Everything on a robot's sheet gripper bolts to this plate, and a tool changer holds it from behind. From the tool's axis, x across and y up, the changer has six M8 threads at x = 0 and ±86, y = ±52 mm. On the front stand four brackets 10 mm thick, at x = ±147 and ±201, which reach from y = −38 to 50 and have M6 threads at y = −22 and 34. Two blocks 18 mm thick, at x = ±50, have M8 threads at y = 97 and 127 and carry an air cylinder. Two 16 mm bushes at x = ±174, y = 10 guide the gripper into its parking stand. Beam and blank weigh about 25 kg. The beam is hinged in the brackets at y = 0, 168 mm in front of the plate, and the cylinder pushes with up to 1.9 kN between blocks and brackets, at 29° to 34° to the plate. The robot carries all of this, in oily air; 1,500 a year.

Every gram here comes off the robot's payload, so the plate is 6061. It is milled from tooling plate of the finished thickness, which is flat as bought and needs no facing.

The thickness is 16 mm because of the changer's screws. An M8 head sunk 9 mm is out of the way of the parts in front, 7 mm is left under it, and an M8 × 20 takes 13 mm of thread. Strength follows easily. The cylinder's push bends each arm of the plate with about 46 N m, which makes 12 MPa on a section 88 mm wide. Its share along the plate, 0.82 kN for each arm where the cylinder lies flattest, acts at the hinge, 176 mm from the middle of the plate's thickness, and twists the arm with 144 N m. That adds 22 MPa of shear. Together they count as about 40 MPa, a sixth of the 240 MPa at which 6061-T6 yields.

The outline follows the mates: two arms out to x = ±210 for the brackets, and a narrowing tongue up to y = 160 for the cylinder's blocks. At the bottom it ends where the changer does, at y = −80. A plate that ran on to y = −118 would hold nothing there and weigh 0.3 kg more, a ninth of the 2.7 kg that this one weighs. The bracket and block screws pass from behind. The holes for the bushes are reamed, since they place the gripper in its stand. There are also a 36 mm hole in the middle, two reamed 8 mm holes and four of 6.6 mm.

The model, in build123d:

```python
"""Main plate. Its front faces +z; z counts from the robot's tool flange, so the plate lies from 94 to 110."""

import math
from dataclasses import dataclass, replace
from build123d import *

PITCH = {3: 0.5, 4: 0.7, 5: 0.8, 6: 1, 8: 1.25, 10: 1.5, 12: 1.75, 14: 2, 16: 2}
CLEARANCE = {3: 3.4, 4: 4.5, 5: 5.5, 6: 6.6, 8: 9, 10: 11, 12: 13.5, 16: 17.5}
COUNTERBORE = {3: 6.5, 4: 8, 5: 9.5, 6: 11, 8: 14.5, 10: 18, 12: 20, 16: 26}
LEAD_IN = 0.5
LONG_LEAD_IN = 1.5  # of a seat that lies deep in a casting, where the fitter works by feel
SEAL_LEAD = math.tan(math.radians(20))  # an O-ring enters its bore by a cone of this slope, as long as its cord is thick


@dataclass(frozen=True)
class Holes:
    """Holes whose mouths lie at a level and face a side. kind: drill, through, flat, ream, bore (a seat), deep bore, face, tap or tap through."""
    side: str
    level: float
    spots: list
    d: float
    depth: float
    kind: str = "through"
    fine: float = 0
    cord: float = 0  # of the O-ring that enters a seat

    @property
    def pitch(self):
        return self.fine or PITCH[self.d]

    @property
    def lead_in(self):
        """How wide and how long a seat's chamfer is."""
        return (self.cord * SEAL_LEAD, self.cord) if self.cord else (LEAD_IN, LEAD_IN if self.kind == "bore" else LONG_LEAD_IN)


@dataclass(frozen=True)
class Screws:
    """Cap screws whose heads face a side and bear at the seat's level; they pass the grip, then take their thread."""
    size: int
    length: int
    side: str
    seat: float
    spots: list
    grip: float
    sunk: float = 0

    def under(self, depth):
        return self.seat - depth * (1 if self.side[0] == "+" else -1)

    def clear(self, start=0, end=None):
        holes = [Holes(self.side, self.under(start), self.spots, CLEARANCE[self.size], (end or self.grip) - start)]
        return [Holes(self.side, self.under(-self.sunk), self.spots, COUNTERBORE[self.size], self.sunk, "flat")] * bool(self.sunk and not start) + holes

    def tapped(self, through=0):
        return [Holes(self.side, self.under(self.grip), self.spots, self.size, through or self.length - self.grip + 2 * PITCH[self.size], "tap through" if through else "tap")]


def grid(us, vs):
    return [(u, v) for u in us for v in vs]


def shifted(corners, du, dv):
    return [(c[0] + du, c[1] + dv, *c[2:]) for c in corners]


def bends(corners):
    """For each corner: its place, its radius and the unit directions to its two neighbours."""
    flat = [Vector(*c[:2]) for c in corners]
    return [(p, c[2] if len(c) > 2 else 0, (flat[k - 1] - p).normalized(), (flat[(k + 1) % len(flat)] - p).normalized())
            for k, (p, c) in enumerate(zip(flat, corners))]


def both_sides(half):
    """A symmetric outline from its right half."""
    return half + [(-c[0], *c[1:]) for c in reversed(half)]


MIDDLE = [(0, 0)]


def at_centre(groups, centre):
    return [replace(h, spots=shifted(h.spots, *centre)) for h in groups]


MAIN_PLATE, MAIN_PLATE_Z = both_sides([(91, -80, 8), (91, -38, 30), (210, -38, 4), (210, 50, 4), (120, 50, 30), (72, 160, 20)]), (94, 110)
MAIN_PLATE_SCREWS = Screws(8, 20, "+Z", 101, grid((-86, 0, 86), (-52, 52)), 7, 9)
BRACKET_XS = (-201, -147, 147, 201)
PIVOT_X = 174
BRACKET_SCREWS = Screws(6, 30, "-Z", 94, grid([0], (-22, 34)), 16)
TRUNNION_X = 50
TRUNNION_SCREWS = Screws(8, 30, "-Z", 94, grid([0], (97, 127)), 16)
DOCK_SPOTS = grid((-PIVOT_X, PIVOT_X), [10])
MAIN_PLATE_HOLES = [Holes("+Z", 110, MIDDLE, 36, 17, "face"), *MAIN_PLATE_SCREWS.clear(), Holes("+Z", 110, grid((-47, 47), [0]), 8, 16, "ream"),
                    Holes("+Z", 110, DOCK_SPOTS, 16, 16, "ream"), Holes("+Z", 110, grid((-23, 23), (-52, 52)), 6.6, 16),
                    *(h for x in BRACKET_XS for h in at_centre(BRACKET_SCREWS.clear(), (x, 0))),
                    *(h for x in (-TRUNNION_X, TRUNNION_X) for h in at_centre(TRUNNION_SCREWS.clear(), (x, 0)))]
UNIT = {"X": Vector(1, 0, 0), "Y": Vector(0, 1, 0), "Z": Vector(0, 0, 1)}
CUT = Mode.SUBTRACT


def spot(axis, level, u, v):
    """The point at that level along the axis; u and v are the other two coordinates in their usual order."""
    return Vector({"X": (level, u, v), "Y": (u, level, v), "Z": (u, v, level)}[axis])


def way(name):
    return UNIT[name[1]] * (1 if name[0] == "+" else -1)


def rounds(corners):
    """Each corner as its one point, or as the start, middle and end of its arc."""
    runs = []
    for p, radius, back, on in bends(corners):
        half = math.radians(back.get_angle(on)) / 2
        leg = radius / math.tan(half)
        runs.append([p + back * leg, p + (back + on).normalized() * (radius / math.sin(half) - radius), p + on * leg] if leg > 1e-4 else [p])
    return runs


def sketch(corners, place):
    runs, edges = [[place(p.X, p.Y) for p in run] for run in rounds(corners)], []
    for run, following in zip(runs, runs[1:] + runs[:1]):
        if len(run) == 3:
            edges.append(Edge.make_three_point_arc(*run))
        if (following[0] - run[-1]).length > 1e-5:
            edges.append(Edge.make_line(run[-1], following[0]))
    return Face(Wire(edges))


def outline(corners, axis="Z", level=0):
    """A sketch across the axis."""
    return sketch(corners, lambda u, v: spot(axis, level, u, v))


def profile(corners, axis="Z", centre=(0, 0)):
    """A sketch through the axis, to be revolved."""
    return sketch(corners, lambda r, h: spot(axis, h, centre[0] + r, centre[1]))


def pad(corners, axis, start, end, mode=Mode.ADD):
    """Extrudes an outline."""
    return extrude(outline(corners, axis, start), end - start, dir=UNIT[axis], mode=mode)


def drill(*groups):
    """Cuts groups of holes; threads are plain, at their major diameter."""
    tools = []
    for h in groups:
        r = h.d / 2
        if h.kind == "tap":
            core, floor = r - h.pitch / 2, -h.depth - 2 * h.pitch
            shape = [(0, floor - 0.36 * core), (core, floor), (core, -h.depth), (r, -h.depth), (r, 0), (0, 0)]
        elif h.kind.endswith("bore"):
            wide, long = h.lead_in
            shape = [(0, -h.depth), (r, -h.depth), (r, -long), (r + wide, 0), (0, 0)]
        else:
            shape = [(0, -h.depth - 0.36 * r * (h.kind in ("drill", "ream"))), (r, -h.depth), (r, 0), (0, 0)]
        tool = Solid.revolve(profile(shape), 360, Axis.Z)
        tools += [Plane(spot(h.side[1], h.level, *s), z_dir=way(h.side)) * tool for s in h.spots]
    if tools:
        add(tools, mode=CUT)


with BuildPart() as plate:
    pad(MAIN_PLATE, "Z", *MAIN_PLATE_Z)
    drill(*MAIN_PLATE_HOLES)

result = plate.part
```
